Each gearbox of a small field robot is kept from spinning by an arm, and this piece anchors the arm's end to the frame. Take the M8 anchor bolt's axis, which runs across the robot, as datum. The frame member's flat rear face stands 28 mm ahead of it. That member is a 30 mm square steel tube with a 2 mm wall and 4 mm corner radii, its underside 25 mm above the datum. The arm lies flat against one side of the piece and has a slot along the robot, so it passes on only vertical force: up to 1,140 N, reversing with the drive. A floor plate lies 55 mm above the datum. The place is damp and gets mud. We need 100 a year.

The load is vertical, so a flat plate standing along the robot carries it in its stiff direction. It is laser cut from 5 mm S235, which welds to the steel tube and needs no bending.

The upright edge that meets the tube's rear face ends 44 mm above the bolt. That clears the floor plate by 11 mm and laps 15 mm of the tube's flat face, above its corner radius. Alone, this joint would be too weak: 1,140 N × 28 mm = 32 N m on a 5 x 15 mm section gives 170 N/mm², against a yield of 235. That covers a single peak load, but the load reverses, so the stress swings by 340 N/mm². A fillet weld bears that only some thousands of times, and the tube's 2 mm wall flexes under it. It would crack in use, and a gearbox that has lost its anchor neither drives nor brakes its wheels.

So the plate has a tongue that runs forward under the tube to 50 mm ahead of the bolt. Its top edge lies 25 mm above the bolt and is welded to the tube's flat underside over 18 mm. It is 20 mm deep at its tip, and its lower edge slopes down to the plate's bottom, which leaves no inner corner there to start a crack. Both welds together carry 1,140 N × 35 mm = 40 N m at about 46 N/mm², a swing of 92. A weld's life goes with the cube of the swing, so they bear some fifty times as many reversals. The welds should still be looked at in service. The tongue can't pass the tube from above, so the piece is brought to the frame from below.

The hole is 9 mm for the M8 bolt, with 10.5 mm of steel behind and below it. The plate's three rear corners are rounded to 8 mm; the others are left as cut.

The part in build123d (millimetres):

```python
"""Torque lug. The origin lies on the bolt's axis; x points to the robot's rear, y up and z across it. The upright front edge and the tongue's top are welded to the frame member."""

from build123d import *

TYRE_D = 260
AXLE_Z = TYRE_D / 2
TORQUE_PIN = (-112, 30)  # from the front axle
TUBE = 30
FRAME_Z = 200
FRAME_FRONT = -170
CROSS_YS = (FRAME_FRONT + TUBE / 2, 75, 365, 885)
PLATE_T = 5
PLATE_TOP_Z = 204
TONGUE = (50, 20)  # its reach ahead of the bolt, and its depth at the tip
ON_FLOOR = (Align.CENTER, Align.CENTER, Align.MIN)
CUT = Mode.SUBTRACT


def disc(d, z0, z1, mode=Mode.ADD, spots=((0, 0),)):
    with Locations(*[(x, y, z0) for x, y in spots]):
        Cylinder(d / 2, z1 - z0, align=ON_FLOOR, mode=mode)


def outline(points, plane=Plane.XZ):
    with BuildSketch(plane) as sketch:
        with BuildLine():
            Polyline(*points, close=True)
        make_face()
    return sketch.sketch


back, top = CROSS_YS[0] + TUBE / 2 - TORQUE_PIN[0], PLATE_TOP_Z - AXLE_Z - TORQUE_PIN[1]
under, (reach, deep) = FRAME_Z - TUBE / 2 - AXLE_Z - TORQUE_PIN[1], TONGUE  # the tongue lies against the member's underside
with BuildPart() as lug:
    extrude(outline([(back, top), (back, under), (-reach, under), (-reach, under - deep), (back, -15), (15, -15), (15, 15), (back + 20, top)], Plane.XY), PLATE_T)
    fillet(lug.edges().filter_by(Axis.Z).sort_by(Axis.X)[-3:], 8)
    disc(9, 0, PLATE_T, CUT)

result = lug.part
```
